- Job: one of two arms that carry the removable table of an embroidery machine from below.
- Datum: the table's rear edge and underside; distances run forward.
- Table: 15 mm plywood, 498 mm deep, with M5 inserts in its underside at 76 and 396 mm, in line above the arm.
- Post: a 40 mm square steel post stands under the arm from 0 to 40 mm. Its top is 40 mm below the table, and it is the arm's only support.
- Load: someone leaning on a front corner puts 400 N on one arm, at 498 mm.
- Dry workshop; hands reach under the table.
- 400 a year.

This is a cantilever with its root at the post, and the 40 mm between post and table sets its height. I saw it from 40 x 40 x 3 square tube in S235, which welds straight onto the post.

The weakest section is at the rear screw hole, 422 mm from the load. The moment is 400 × 0.422 = 169 N m. With the two 5.5 mm holes taken off, the section modulus is about 4,290 mm³, so the stress is 39 MPa against a yield of 235.

The arm is 426 mm long. It starts flush with the table's rear edge and ends 72 mm short of the front. Both screw holes go right through, so long M5 screws from below clamp the table. The sawn ends get a 0.3 mm edge break for the hands, and the arm is powder coated once it is welded.

The part in FreeCAD (millimetres):

```python
"""Table arm.

The origin is the machine's stitch point, level with the table's top: x to the right, y to the rear, z up.
The table's rear edge is at y = 16 and its underside at z = -15, so the brief's distances run toward -y from 16.
"""

import FreeCAD as App
import Part
from FreeCAD import Vector

UP = Vector(0, 0, 1)
EDGE_BREAK = 0.3  # on the cut edges of large sheets and tubes that a hand meets
TABLE_REAR = 16
TABLE_THICK = 15
SUPPORT_X = 270
SUPPORT_TUBE = 40
SUPPORT_WALL = 3
CLEARANCE = {2.9: 3.4, 3: 3.4, 4: 4.5, 5: 5.5, 6: 6.6, 8: 9, 10: 11}
TABLE_SCREWS = [Vector(SUPPORT_X, y, -TABLE_THICK - SUPPORT_TUBE - 1.2) for y in (-60, -380)]


def clear(shape, d, length, points):
    """Clearance holes."""
    return shape.cut([Part.makeCylinder(CLEARANCE[d] / 2, length, p, UP) for p in points])


def square_bar(start, end, centre, size, radius):
    """A square bar along y with rounded corners, centred on (x, z)."""
    corner = Vector(centre[0] - size / 2, start, centre[1] - size / 2)
    bar = Part.makeBox(size, end - start, size, corner)
    middle = (start + end) / 2
    long_edges = [e for e in bar.Edges if abs(e.CenterOfMass.y - middle) < 0.01 and e.BoundBox.YLength > 1]
    return bar.makeFillet(radius, long_edges)


def square_tube(start, end, centre, size, wall):
    outside = square_bar(start, end, centre, size, wall + 1)
    inside = square_bar(start, end, centre, size - 2 * wall, 1)
    return outside.cut(inside)


arm = square_tube(-410, TABLE_REAR, (SUPPORT_X, -TABLE_THICK - SUPPORT_TUBE / 2), SUPPORT_TUBE, SUPPORT_WALL)
arm = clear(arm, 5, SUPPORT_TUBE + 2.4, TABLE_SCREWS)
end_edges = [e for e in arm.Edges if min(abs(e.CenterOfMass.y + 410), abs(e.CenterOfMass.y - TABLE_REAR)) < 0.01]
arm = arm.makeChamfer(EDGE_BREAK, end_edges)

result = arm
Part.show(result)
```
